- Braces one corner region of a vacuum gripper's frame against its top plate. Four are fitted to each gripper: 1,600 a year.
- Datum: the centre of the top plate's upright end face, which is 19 mm high.
- The stay starts on that face, 140 mm to one side. It ends on the upright side of an end rail, 589 mm further out, 440 mm to the same side and 325 mm lower. The two faces are parallel.
- All joints are welded; plate and rail are aluminium.
- Load: a quarter of the 160 kg payload, 390 N, pulling the rail down, or pushing up when the gripper lands hard.
- The front pair also helps to carry a valve unit and shelf, 3.5 kg, about 270 mm from the top.
- Weight counts against the payload.

A straight tube between two parallel faces needs the same mitre at both ends. The run is 589 mm out, 300 sideways and 325 down, so the stay is 736 mm long and each cut is 36.9° off square. Both cuts are parallel, so one saw setting does them, and rolled about its own axis the same piece fits every corner.

The plate's edge limits the tube. Cut at this angle, a 15.9 mm tube covers 18.1 mm of the 19 mm face. A 19 mm tube would cover 21.7 mm and hang over the weld.

If one stay carried its 390 N alone, it would pull with 390 × 736 / 325 = 880 N, or 10 MPa in a 2 mm wall. Pushed from below it could buckle, but as a pin-ended strut it holds about 2.7 kN. It is 6061-T6 like its neighbours, so it welds to them and is coated with the whole frame.

The part in FreeCAD (millimetres):

```python
"""Corner stay, laid along x. The origin is the middle of its cut at the top plate, 140 mm to one side of the brief's datum."""

import math
import FreeCAD as App
import Part
from FreeCAD import Vector

X = Vector(1, 0, 0)

TOP_L = 420
TOP_T = 19.05
FRAME_L = 1700
FRAME_TOP = -315
RAIL_H = 38.1
CROSS_RAIL_W = 50.8
END_RAIL_X = (FRAME_L - CROSS_RAIL_W) / 2
RAIL_Z = FRAME_TOP - RAIL_H / 2
STAY_D, STAY_WALL = 15.875, 2
STAY_RUN = END_RAIL_X - (CROSS_RAIL_W + TOP_L) / 2
STAY_DROP = -RAIL_Z - TOP_T / 2
STAY_SPLAY = 300


def stay_cut(splay):
    """Length and mitre of a stay between the top plate's end and an end rail."""
    return math.sqrt(STAY_RUN**2 + splay**2 + STAY_DROP**2), math.degrees(math.atan2(math.hypot(splay, STAY_DROP), STAY_RUN))


splay = STAY_SPLAY

length, mitre = stay_cut(splay)
start = Vector(-STAY_D, 0, 0)
tube = Part.makeCylinder(STAY_D / 2, length + 2 * STAY_D, start, X)
tube = tube.cut(Part.makeCylinder(STAY_D / 2 - STAY_WALL, length + 2 * STAY_D, start, X))

# Both ends are mitred, parallel to each other
slant = STAY_D * math.tan(math.radians(mitre))
outline = Part.makePolygon([
    Vector(-slant, -STAY_D, -STAY_D),
    Vector(length - slant, -STAY_D, -STAY_D),
    Vector(length + slant, STAY_D, -STAY_D),
    Vector(slant, STAY_D, -STAY_D),
    Vector(-slant, -STAY_D, -STAY_D),
])
tube = tube.common(Part.Face(outline).extrude(Vector(0, 0, 2 * STAY_D)))

result = tube
Part.show(result)
```
